Each omni wheel of our delivery robot has 24 small rollers, and we need the hard core on which each one turns. That makes 48,000 a year.

The core runs directly on a fixed, hardened stainless pin of 5 mm diameter. Two fixed faces, 35.4 mm apart, keep it in place endways. A soft tread is moulded over it at about 200 °C, as a barrel 25 mm across at the middle and 34 mm long. It must not come loose, and the core's ends have to stick out of it, so that the tread's mould can hold them.

In the worst case one roller carries 420 N. It turns slowly, only while the robot turns, in rain and dust and with nobody to grease it.

Without grease, the core itself has to be the bearing. I chose unfilled PBT. It runs dry on a hardened pin, and even if only the middle 12 mm of the bore bears, 420 N is 7 MPa. It melts only at about 225 °C, so it also stands the hot tread going on, where acetal would soften. The tread's designer is asked for a grade of TPU that bonds to PBT in the mould.

At 48,000 a year the piece must fall out of a simple mould. The mould parts at the middle of the length, so the bore is tightest there, 5.2 mm, and opens to 5.5 mm at both ends. The outside does the reverse: 12 mm in the middle and 11.6 mm at the ends. The gate is also at the middle, where the tread covers its mark.

The length is 35 mm, which leaves 0.4 mm of end play and lets each end stand 0.5 mm out of the tread. The wall thins only from 3.4 mm in the middle to 3.0 mm at the ends. Over it, 6.5 mm is left for the tread at the thickest place.

The end play is also why the core isn't of nylon. Soaked by weeks of rain, PA6 grows by about 2%, which is 0.7 mm on this length, so the core would be 0.3 mm too long and jam between the two faces. PBT grows by less than 0.1 mm, which leaves at least 0.3 mm of play. The model below has the sizes of the finished piece, and the mould is cut larger by PBT's shrinkage.

The model, in CadQuery:

```python
"""Roller core, of unfilled PBT. Sizes are those of the finished piece; the mould allows for shrinkage."""

import cadquery as cq

ROLLER_L = 35
PIN_D = 5
CORE_D = 12

CORE_BORE = PIN_D + 0.2
CORE = [(CORE_BORE / 2, 0), (CORE_BORE / 2 + 0.17, ROLLER_L / 2), (CORE_D / 2 - 0.2, ROLLER_L / 2), (CORE_D / 2, 0),
        (CORE_D / 2 - 0.2, -ROLLER_L / 2), (CORE_BORE / 2 + 0.17, -ROLLER_L / 2)]

result = cq.Workplane("XZ").polyline(CORE).close().revolve(360, (0, 0, 0), (0, 1, 0))
```
